This is the cross member at the top and bottom of a glazed cabinet door: two a door, two doors, 4,000 a year.

It's welded between two steel stiles, 25 mm wide and 20 mm thick, that stand 402 mm apart. Front and back should finish flush with them. Measure along the rail from its middle. The lower rail carries a 4.5 kg pane on two blocks, 100 mm either side. A steel glazing lip is welded along its glass edge. A glazing bead lies on the rail's back, with 4 mm holes at ±120 mm, 7.5 mm from the edge that faces the glass. It has to come off if the pane breaks.

A magnetic catch on the cabinet pulls on the rail's back with 15 N to hold the door shut, and we'd rather not add a strike plate. Indoor use.

The catch settles the material: if the rail is steel, it is its own strike. So I take the stiles' section, 25 × 20 mm S235 tube with a 1 mm wall, and the faces come out flush.

Glass hardly loads it. Each block brings 22 N about 100 mm from a stile, or 2,250 N·mm. On a section modulus of about 590 mm³ that is under 4 MPa.

The ends are sawn square at 402 mm and butt against the stiles, so there is no mitre to fit, and the welds can be dressed flat.

For the bead, two 2.7 mm pilot holes go through the back wall at ±120 mm, 7.5 mm from the glass edge. ST3.5 tapping screws hold in the 1 mm wall and can be undone. The holes are jig drilled. The same rail serves top and bottom, turned over. It is powder coated with the door frame.

The part in CadQuery (millimetres):

```python
"""Door rail."""

import cadquery as cq

WIDTH = 1000
OVERHANG = 5
POST_W = 35
WALL = 1  # of the tube
X_OUT = WIDTH / 2 - OVERHANG
X_IN = X_OUT - POST_W
PAN_PILOT = 2.7
HINGE_GAP, MEETING_GAP = 5, 6
DOOR_TUBE, DOOR_T = 25, 20  # the border is a tube and a flush lip, with a hairline between them
X_MEET, X_HUNG = (MEETING_GAP + DOOR_TUBE) / 2, X_IN - HINGE_GAP - DOOR_TUBE / 2
DOOR_W = X_HUNG - X_MEET + DOOR_TUBE
BEAD_EDGE = 7.5
SHORT_SCREWS = (-120, 120)


def tube(w, h, length):
    bore = cq.Workplane("XY").box(w - 2 * WALL, h - 2 * WALL, length).edges("|Z").fillet(WALL)
    return cq.Workplane("XY").box(w, h, length).edges("|Z").fillet(2 * WALL).cut(bore)


length = DOOR_W - 2 * DOOR_TUBE
screws = SHORT_SCREWS
side = -1

result = (
    tube(DOOR_TUBE, DOOR_T, length)
    .copyWorkplane(cq.Workplane("ZX", origin=(0, DOOR_T / 2, 0)))
    .pushPoints([(z, side * (DOOR_TUBE / 2 - BEAD_EDGE)) for z in screws])
    .hole(PAN_PILOT, WALL)
)
```
